- Lower guard of a 20 g flying toy. It closes the cage under a spinning propeller and turns with the upper half at 3,000 rpm.
- Heights count from the floor; angles run counter-clockwise from above.
- Upper half: outer radius 42.5 mm; seam at 18 mm by the screws, 16 mm by the tongues.
- Four thread-forming screws, 1.2 × 4 mm, come down at radius 41.1 mm, at 22.5° and every 90°. Their heads sit at 19 mm.
- Four springy tongues, 4.1 mm wide, come down to 13.6 mm at 67.5° and every 90°. Each barb catches at 14.65 mm and reaches radius 42.05 mm.
- Propeller: radius 36 mm; outside radius 23 mm it stays above 11.5 mm.
- A still cap, radius 16 mm and 6 mm high, stands in the middle. This part is fitted over it.
- No opening may admit a 10 mm rod. Air must flow down freely.
- It must take falls from 1.4 m. 300,000 a year.

Air has to leave and fingers have to stay out, so the guard is a net of thin bars: two rings at radius 23.3 and 32 mm, and eight bowed spokes, all 0.9 mm wide. The widest opening is about 8 mm, between the outer ring and the rim.

The middle stays open to 45.7 mm, which lets the part pass over the 32 mm cap. That leaves the inner ring as a free edge. I make it 2.2 mm high against 1.1 mm for the other, for eight times the stiffness up and down.

PP, injection moulded, flexes in a fall and snaps over the tongues. Each barb catches a bar 1.15 mm high, with 0.2 mm of play. The screws reach 3 mm into round posts of 3.3 mm. The rim is a stepped band with walls of 0.8 to 1.1 mm. All of it draws straight up and down. A post that ended at 13.6 mm would overhang the rim's inner face by 0.4 mm, about 1 mm above a spoke, and neither mould half could reach the gap between. So each post's inner side runs on down to the rim's rounded foot, at 11.1 mm, and leans outward all the way up, as the rim does.

The model, in FreeCAD:

```python
"""Lower cage."""

import math
import FreeCAD as App
import Part
from FreeCAD import Vector

DRAFT = 0.9
RIM_R = 42.5
EQUATOR_Z = 16.9
WALL = 0.8
BAR_W, BAR_H, BAR_EDGE = 0.9, 1.1, 0.3
LOWER_RINGS = [(23.3, 4.6, 2.2), (32, 6.8, BAR_H)]  # radius, underside, height
SPOKE_ROWS = [(23.3, 4.7, 6.5), (32, 6.9, 8.5), (40.2, 11.15, 12.9)]  # radius, underside, top
SPLIT_Z = 18
STEP_IN, STEP_OUT, STEP_FOOT = 39.75, 40.55, 41
STEP_Z, LEDGE_Z = 22.9, 20.1
SLOTS, SLOT_W, SLOT_Z = 8, 20.8, 16
LATCHES = 4
LATCH_AT = 67.5
LATCH_W = 4.6
TONGUE_END = 13.6
BARB_Z = 14.65
BARB_PLAY = 0.2
RIM_SCREWS, RIM_SCREW_AT, RIM_SCREW_R, RIM_SEAT_Z = 4, 22.5, 41.1, 19
RIM_POST_D = 3.3
SCREW_L = 4
PILOT_D = 0.95
CLEAR_D = 1.35
TIP_ROOM = 0.6
VANES, VANE_AT = 8, 22.5


def mirrored(z):
    """The same height on the other side of the equator."""
    return 2 * EQUATOR_Z - z


def lean(height, angle=DRAFT):
    return height * math.tan(math.radians(angle))


def ring_of(shape, count, start):
    """Copies of a shape around the Z axis."""
    return [shape.rotated(Vector(0, 0, 0), Vector(0, 0, 1), start + k * 360 / count) for k in range(count)]


def turned_section(points, corners=(), radius=0, seam=0):
    """A solid of revolution from (radius, height) points; the corners named by their index are rounded. Its seam lies at the given angle."""
    points = [Vector(r, 0, z) for r, z in points]
    edges, ends = [], []
    for k, p in enumerate(points):
        start = end = p
        if k in corners:
            back = (points[k - 1] - p).normalize()
            ahead = (points[(k + 1) % len(points)] - p).normalize()
            half = back.getAngle(ahead) / 2
            start = p + back * (radius / math.tan(half))
            end = p + ahead * (radius / math.tan(half))
            middle = p + (back + ahead).normalize() * (radius / math.sin(half) - radius)
            edges.append(Part.Arc(start, middle, end).toShape())
        ends.append((start, end))
    for k in range(len(points)):
        edges.append(Part.LineSegment(ends[k - 1][1], ends[k][0]).toShape())
    section = Part.Face(Part.Wire(Part.sortEdges(edges)[0]))
    body = section.revolve(Vector(0, 0, 0), Vector(0, 0, 1), 360)
    return body.rotated(Vector(0, 0, 0), Vector(0, 0, 1), seam)


def rim_gaps(start, bottom, top):
    """Four gaps in a rim band, each two slots long. The seam steps: the upper half has the piers at the latches, the lower half those at the screws."""
    slot = Part.makeBox(4, SLOT_W, top - bottom, Vector(STEP_IN, -SLOT_W / 2, bottom))
    slots = ring_of(slot, SLOTS, 0) + ring_of(slot, SLOTS // 2, start)
    return slots[0].multiFuse(slots[1:]).removeSplitter()


def latch_window():
    """The way for a tongue behind the lower band, and the opening under the bar that its barb catches."""
    bottom, top = TONGUE_END - 0.2, BARB_Z + BARB_PLAY
    return Part.makeBox(RIM_R - STEP_IN + 2, LATCH_W, top - bottom, Vector(STEP_IN - 1, -LATCH_W / 2, bottom))


def spoke():
    below = [Vector(r, -BAR_W / 2, z) for r, z, _ in SPOKE_ROWS]
    above = [Vector(r, -BAR_W / 2, z) for r, _, z in SPOKE_ROWS]
    outline = Part.Wire([
        Part.Arc(*below).toShape(),
        Part.LineSegment(below[2], above[2]).toShape(),
        Part.Arc(*reversed(above)).toShape(),
        Part.LineSegment(above[0], below[0]).toShape(),
    ])
    bar = Part.Face(outline).extrude(Vector(0, BAR_W, 0))
    return bar.makeFillet(BAR_EDGE, [e for e in bar.Edges if isinstance(e.Curve, Part.Circle)])


def post_side():
    """The inner side of a screw post. It runs down to the rim's foot and leans outward all the way up, so that it draws with the rim."""
    ledge, foot, r = mirrored(LEDGE_Z), mirrored(STEP_Z) + 0.2, RIM_POST_D / 2  # the foot is round below this height
    side = Part.makeCone(r + lean(SPLIT_Z - foot), r, SPLIT_Z - foot, Vector(RIM_SCREW_R, 0, foot))
    # Outward it ends within the rim's walls
    return side.common(turned_section([(0, foot - 1), (STEP_IN + 0.4, foot - 1), (STEP_IN + 0.4, ledge + 0.4), (RIM_R - 0.4, ledge + 0.4),
                                       (RIM_R - 0.4, SPLIT_Z + 1), (0, SPLIT_Z + 1)], seam=180))


def make_lower_cage():
    band_in, ledge, foot = RIM_R - WALL, mirrored(LEDGE_Z), mirrored(STEP_Z)
    # The seams lie under a spoke and a screw post
    cage = turned_section([(STEP_IN, foot), (STEP_OUT, foot + 0.2), (STEP_FOOT, ledge), (RIM_R - 0.05, ledge), (RIM_R, SLOT_Z - 0.2), (RIM_R - 0.03, SPLIT_Z),
                           (band_in, SPLIT_Z), (band_in - 0.05, ledge + WALL), (STEP_IN + 0.2, ledge + WALL)], (0, 1, 3), BAR_EDGE, RIM_SCREW_AT)
    bars = []
    for r, z, height in LOWER_RINGS:
        bars.append(turned_section([(r - BAR_W / 2, z), (r + BAR_W / 2, z), (r + BAR_W / 2, z + height), (r - BAR_W / 2, z + height)],
                                   (0, 1, 2, 3), BAR_EDGE, VANE_AT))
    bars += ring_of(spoke(), VANES, VANE_AT)
    cage = cage.multiFuse(bars).removeSplitter()
    cage = cage.cut(rim_gaps(LATCH_AT, SLOT_Z, SPLIT_Z + 1))
    cage = cage.cut(ring_of(latch_window(), LATCHES, LATCH_AT)).removeSplitter()
    cage = cage.multiFuse(ring_of(post_side(), RIM_SCREWS, RIM_SCREW_AT)).removeSplitter()
    post = turned_section([(0, ledge - 0.1), (RIM_POST_D / 2 - 0.05, ledge - 0.1), (RIM_POST_D / 2, SLOT_Z - 0.2), (RIM_POST_D / 2 - 0.03, SPLIT_Z), (0, SPLIT_Z)],
                          (1,), BAR_EDGE, 180).translated(Vector(RIM_SCREW_R, 0, 0))
    cage = cage.multiFuse(ring_of(post, RIM_SCREWS, RIM_SCREW_AT)).removeSplitter()
    pilot = pilot_hole(SPLIT_Z, RIM_SEAT_Z - SCREW_L - TIP_ROOM).translated(Vector(RIM_SCREW_R, 0, 0))
    return cage.cut(ring_of(pilot, RIM_SCREWS, RIM_SCREW_AT)).removeSplitter()


def pilot_hole(top, bottom):
    flare = lean((top - bottom) / 2)
    return turned_section([(0, bottom), (PILOT_D / 2 - flare, bottom), (PILOT_D / 2 + flare, top - 0.3), (CLEAR_D / 2, top), (0, top)])


result = make_lower_cage()
Part.show(result)
```
